When something goes wrong, the wearer of a powered lifting aid slaps this button on the hip-mounted control, without looking and in gloves. It works one switch, 2.5 mm high, at its centre on the circuit board, which a post supports from below. Above the board the lid's inner face is at 7.8 mm and its outer face at 9.4 mm, with a 16.6 mm hole; a sealing rib, 25 mm outside and 1.2 mm wide, ends at 2.0 mm, and screw posts under 5 mm across stand 16.25 mm to either side. The switch must survive a full slap of the palm, and the joint must stay tight to IP56 from -20 to 45 °C, on 1,500 controls a year.

Finding it blind calls for size and height: the button nearly fills its hole, at 16 mm, and stands 4.5 mm above the lid. It is pressed in silicone, which seals and springs in one piece and stays soft in the cold.

The base is a disc of 26 mm with a 2.5 mm flange, which the lid's rib squeezes by 0.5 mm. A roof 0.6 mm thick lets the button move.

A 5 mm plunger ends 0.3 mm above the switch, so a light press is enough. A slap is another matter, because the plunger alone would put it all on the switch. A skirt therefore surrounds the plunger, 15.8 mm outside and 11.5 mm inside, and hangs 1.5 mm above the board. After 1.5 mm of travel it lands and passes most of the rest of the blow to the board and the post below. Until then only the soft plunger presses on the switch. After that the two share the load, as they are one silicone: the skirt has 92 mm² on a length of 4.5 mm, the plunger 20 mm² on 3.2 mm, so nearly a quarter of the rest still reaches the switch. That the switch survives is not yet shown: it must be chosen for this load, and tried under a full slap before the mould is cut.

The part in FreeCAD (millimetres):

```python
"""Stop button. It stands proud and alone, for a palm or a gloved hand. Under a slap its skirt meets the board, and keeps most of the rest of the blow off the switch."""

import math
import FreeCAD as App
import Part
from FreeCAD import Vector

GASKET_GAP = 1
BOARD_T = 1.6
CONTROL_BASE = 11
CONTROL_LID = 6
CONTROL_H = CONTROL_BASE + GASKET_GAP + CONTROL_LID
KEY_BOARD = (76, 28, 7)
STOP_MAT = 26
STOP_D = 16
STOP_PROUD = 4.5
STOP_SKIRT = (11.5, 1.5)
MAT_FLANGE, MAT_WALL, MAT_H, MAT_ROOF, PLUNGER_D, PLUNGER_GAP = (3, 2.5), 1, 6.3, 0.6, 5, 0.3       # the flange is 3 wide and 2.5 high
SWITCH_H = 2.5


def tand(a):
    return math.tan(math.radians(a))


def boss(at, z0, z1, d):
    """A post that narrows from z0 to z1, where it is d across."""
    low, high = sorted((z0, z1))
    root = d / 2 + abs(z1 - z0) * tand(0.6)
    r_low, r_high = (root, d / 2) if z0 < z1 else (d / 2, root)
    return Part.makeCone(r_low, r_high, high - low, Vector(*at, low))


def stop_outline(inset, height):
    radius = STOP_MAT / 2 - inset
    return Part.makeCone(radius, radius - height * tand(1), height)


MAT_ROOM = CONTROL_H - KEY_BOARD[2] - BOARD_T          # from the board to the lid's face


def mat(outline, keys, key_d, proud):
    """A flange that lies on the board, a wall and a thin roof; each key has a plunger over its switch."""
    rubber = outline(0, MAT_FLANGE[1])
    rubber = rubber.fuse(outline(MAT_FLANGE[0] - MAT_WALL, MAT_H))
    rubber = rubber.cut(outline(MAT_FLANGE[0], MAT_H - MAT_ROOF))
    top = MAT_ROOM + proud
    posts = []
    for at in keys:
        posts += [boss(at, MAT_H - MAT_ROOF / 2, top, key_d - 0.1), boss(at, MAT_H - MAT_ROOF / 2, SWITCH_H + PLUNGER_GAP, PLUNGER_D)]
    rubber = rubber.multiFuse(posts).removeSplitter()
    rims = [e for e in rubber.Edges if abs(e.CenterOfMass.z - top) < 0.01]
    return rubber.makeFillet(proud / 3, rims)


(bore, lift), roof = STOP_SKIRT, MAT_H - MAT_ROOF / 2
button = mat(stop_outline, [(0, 0)], STOP_D, STOP_PROUD)
skirt = boss((0, 0), roof, lift, STOP_D - 0.2).cut(boss((0, 0), lift, roof, bore))

result = button.fuse(skirt).removeSplitter()
Part.show(result)
```
